Please design the fixed part of a hinge. On top of a cleaning robot, a lid and a folding handle share one axis, with a pin at each side; 3,000 brackets a year.

Datum: the robot's centre line on the steel roof plate's upper face, below the axis. The axis lies 31 mm above the plate. The pin has an 8 mm shoulder. The handle's outer face is at 119.9 mm from centre, the lid's inner face at 125.2. Your bracket stands between them with a rubber friction washer, 16 mm across and 1.5 thick, on each side; both must be squeezed so that lid and handle stay where they are put.

A plastic cover surrounds the foot. Its opening runs from 117 to 147 mm from centre and 13 mm before and behind the axis. Nothing may rise above 42 mm. A 200 N push on the raised handle loads each bracket with 1,240 N forward at the pin.

The gap of 5.3 mm settles the thickness. With 3 mm sheet the stack is 6 mm, so the two washers together give 0.7 mm, and that squeeze makes the friction.

An L of S235, laser cut and bent once, welds to the roof plate. The foot runs 22 mm outward, where the cover's opening has room. The width is 20 mm: it backs the whole 16 mm washer and leaves 3 mm to the opening at front and rear.

The load acts along that width. From the pin to the top of the foot is 28 mm, so 1,240 N gives 35 N m; 3 × 20² / 6 = 200 mm³, and the stress is 174 MPa against 235. That holds only if the upright is tied straight down to the plate, and the bend, 6 mm in radius outside, leaves a groove under it. The weld must fill this groove over the full 20 mm, as well as run round the foot. Without it the bend would take 1,240 N × 31 mm = 38 N m in twist, some 700 MPa in a 3 × 20 mm strip, and yield.

The top ends 9 mm above the pin with 8 mm corners, which still back the washer. The hole is drilled to 8.2 mm after cutting, for a clean bearing on the shoulder.

The part in CadQuery (millimetres):

```python
"""Hinge bracket, as it stands on the left; the right one is turned half round. X = 0 is the pin's axis, Y = 0 lies 121.1 from the robot's centre line, and Z = 0 is the roof plate's upper face."""

import cadquery as cq

HINGE_Z = 638
HINGE_D = 8
SHEET = 3
ROOF_Z = 607
FLANGE = 22


def angle_bracket(foot, rise, width):
    """Its foot lies on Z = 0 and runs along +Y; its upright's face away from the foot is Y = 0."""
    return (
        cq.Workplane("YZ")
        .polyline([(0, 0), (foot, 0), (foot, SHEET), (SHEET, SHEET), (SHEET, rise), (0, rise)])
        .close()
        .extrude(width / 2, both=True)
        .edges(cq.selectors.NearestToPointSelector((0, SHEET, SHEET)))
        .fillet(SHEET)
        .edges("|X and <Y and <Z")
        .fillet(2 * SHEET)
    )


h = HINGE_Z - ROOF_Z
bracket = (
    angle_bracket(FLANGE, h + 9, 20)
    .edges("|Y and >Z")
    .fillet(8)
    .faces("<Y")
    .workplane(origin=(0, 0, h))
    .hole(HINGE_D + 0.2, SHEET)
)

result = bracket
```
